Inside a robot's rod end, a 10 mm hardened steel ball turns in a plastic cup with a bore of about 10 mm. This small part slides in that bore behind the ball and keeps it pressed forward as the cup wears. A coil spring 5 mm across pushes on its back with 25 N, round a pocket filled with grease, and a fixed plug stands 6.2 mm behind the ball's centre. The cup's wall takes the rod's own load. There are 12 in a robot and 1,200 a year.

The part must slide freely, run on hardened steel and leave the ball free to turn. Phosphor bronze suits greased sliding on steel, and the shape is round throughout, so it is turned from rod.

The ball rests in a 45 degree cone, not a spherical cup. It touches on a ring about 7.1 mm across, which centres the ball without a matched radius. The cone opens to 9 mm.

An outside diameter of 9.92 mm leaves about 0.08 mm in the bore. Both outer edges are chamfered 0.3 mm so they don't dig into the plastic.

The body is 3.4 mm long and ends 6 mm behind the ball's centre, so it can back off only 0.2 mm before it meets the plug. A 3 mm hole lets grease through to the ball and leaves a flat ring for the spring.

The model, in build123d:

```python
"""Ball seat."""

import math
from functools import cache
from build123d import *

BALL_D = 10
BALL_PLAY = 0.02
BALL_SEAT_D = 9.92
BALL_SEAT_FRONT = -2.6
BALL_SEAT_BACK = -6
BALL_SEAT_HOLE = 3
HIGH = (Align.CENTER, Align.CENTER, Align.MAX)
ORIGIN = [(0, 0)]


def level(z):
    """A face that looks up, at that height."""
    return Plane.XY.offset(z)


def holes(face, points, d, depth, lead_in=0):
    """Holes into a face. A thread is drawn at its major diameter."""
    with Locations(face), Locations(*points):
        Cylinder(d / 2, depth, align=HIGH, mode=Mode.SUBTRACT)
        if lead_in:
            Cone(d / 2, d / 2 + lead_in, lead_in, align=HIGH, mode=Mode.SUBTRACT)


def half_section(*corners):
    """Sketch for a revolve about z, through corners (diameter, z) or (diameter, z, chamfer)."""
    spots, outline = [Vector(c[0] / 2, 0, c[1]) for c in corners], []
    for k, corner in enumerate(corners):
        neighbours = (spots[k - 1], spots[(k + 1) % len(spots)])
        outline += [spots[k] + (n - spots[k]).normalized() * corner[2] for n in neighbours] if len(corner) > 2 else [spots[k]]
    return Face(Wire.make_polygon(outline))


@cache
def make_ball_seat():
    """Slides in the liner; the spring pushes it and the ball into the liner's front, and so takes up wear."""
    d, mouth = BALL_SEAT_D, 2 * ((BALL_D / 2 + BALL_PLAY) * math.sqrt(2) + BALL_SEAT_FRONT)
    with BuildPart() as seat:
        revolve(half_section((0, BALL_SEAT_BACK), (d, BALL_SEAT_BACK, 0.3), (d, BALL_SEAT_FRONT, 0.3), (0, BALL_SEAT_FRONT)), Axis.Z)
        holes(level(BALL_SEAT_FRONT), ORIGIN, BALL_SEAT_HOLE, BALL_SEAT_FRONT - BALL_SEAT_BACK, (mouth - BALL_SEAT_HOLE) / 2)
    return seat.part


result = make_ball_seat()
```
